A carriage pulls the moving end of a plastic cable chain along with it. The two do not line up, so an arm has to bridge them.

Take as datum the middle of one long edge of the carriage's hanger. Its flat underside is 20 mm along the travel (x = 0 to 20) and 80 mm across.
- The hanger has two M6 threads, 9 mm deep, at x = 10, y = ±16.
- The chain's end tab is held from below by two M6 screws at x = -110, y = 8 ± 16. The chain is 46 mm wide.
- From the tab the chain runs back in the +x direction, directly against the arm's underside and past the hanger.
- Chain and cables pull and weigh up to 50 N.
- The chain must be replaceable without reaching above the arm.
- One piece a year, for indoor use.

A flat piece of plate is enough, because the hanger meets its top face and the chain its underside. It is cut by laser from 8 mm 6061, drilled and anodised.

The chain lies right under the hanger's two screws, so their heads must not stand out. The holes there are countersunk from below. With 8 mm of plate, an M6x16 screw enters the hanger by 8 of its 9 mm. At the other end the plate itself is tapped M6 right through, so the chain comes off from below and no nut sits on top.

The outline is 146 x 59 mm. That covers the chain's width, allows for its 8 mm offset and leaves 11 mm of metal beyond the last threads at the end and 6 mm at the side. Bending is slight. It is greatest at the hanger's screws: 50 N x 120 mm = 6 N m. Even with the full width of both countersinks taken off, 32 x 8 mm are left there, which gives about 18 MPa. Corners are rounded to 4 mm.

The part in FreeCAD (millimetres):

```python
"""Tow arm."""

import FreeCAD as App
import Part
from FreeCAD import Vector

SCREW_Y = 264
NUT_HANGER = (80, 105, 20)
DECK_CHAIN_Y = 272
TOW_X = -110
TOW_T = 8
CLEAR = {3: 3.4, 4: 4.5, 5: 5.5, 6: 6.6, 8: 9, 10: 11, 12: 13.5, 16: 17.5}
UP = Vector(0, 0, 1)


def drill(d, at, along, depth):
    return Part.makeCylinder(d / 2, depth + 2, at - along, along)


def clear(m, points, along, depth, sunk=False):
    """Clearance holes; a sunk one takes an ISO 10642 head."""
    d = CLEAR[m]
    holes = [drill(d, at, along, depth) for at in points]
    if sunk:
        sink = 2.24 * m
        holes += [Part.makeCone(sink / 2, d / 2, (sink - d) / 2, at, along) for at in points]
    return holes


def tapped(m, points, along, thread):
    return [drill(m, at, along, thread) for at in points]


def rectangle(x0, x1, y0, y1, radius, height):
    box = Part.makeBox(x1 - x0, y1 - y0, height, Vector(x0, y0, 0))
    corners = [e for e in box.Edges if e.BoundBox.ZLength > height / 2]
    return box.makeFillet(radius, corners)


def make_tow_arm():
    """Under the carriage's hanger; it draws the cable chain along. z = 0 is the arm's underside, 8 below the hanger's."""
    middle, y = NUT_HANGER[2] / 2, DECK_CHAIN_Y - SCREW_Y
    arm = rectangle(TOW_X - 14, 2 * middle + 2, -26, y + 25, 4, TOW_T)
    holes = clear(6, [Vector(middle, s * 16, 0) for s in (-1, 1)], UP, TOW_T, sunk=True)
    holes += tapped(6, [Vector(TOW_X, y + s * 16, 0) for s in (-1, 1)], UP, TOW_T)
    for hole in holes:
        arm = arm.cut(hole)
    return arm


result = make_tow_arm()
Part.show(result)
```
